Inside the rubber handgrip of a reel's crank sits a bearing piece that lets the grip spin on a fixed M8 bolt. The plain shank is 8 mm in diameter, and its head and a thin nut leave 99 mm between them. The rubber has an 11.2 mm bore, is 96 mm long and must be held by its own stretch, clear of the head and nut. The hand pushes sideways with up to 100 N, turning slowly, outdoors and without regular oiling. The maker needs 20,000 a year.

Rubber can't run on a bolt, so it needs a hard liner. Slow turning at 100 N over an 8 × 98 mm bearing is only 0.13 MPa, so plain S235 tube will do, sawn, tumbled to take off the burrs and zinc plated against rain.

The tube is 12 × 1.8 mm. Its outside stretches the rubber's bore by 0.8 mm, which holds the grip. Its 8.4 mm bore leaves 0.4 mm on the shank, so it still turns after plating.

The length is 98 mm. That leaves 1 mm of end play between bolt head and nut, so tightening the nut can't lock the grip. It also lets the steel stand out 1 mm beyond each end of the rubber and take the rubbing.

The model, in CadQuery:

```python
"""Grip sleeve."""

import cadquery as cq

SLEEVE_D = 12
SLEEVE_WALL = 1.8
SLEEVE_L = 98
d = SLEEVE_D
bore = SLEEVE_D - 2 * SLEEVE_WALL
length = SLEEVE_L

result = cq.Workplane("XY").circle(d / 2).circle(bore / 2).extrude(length)
```
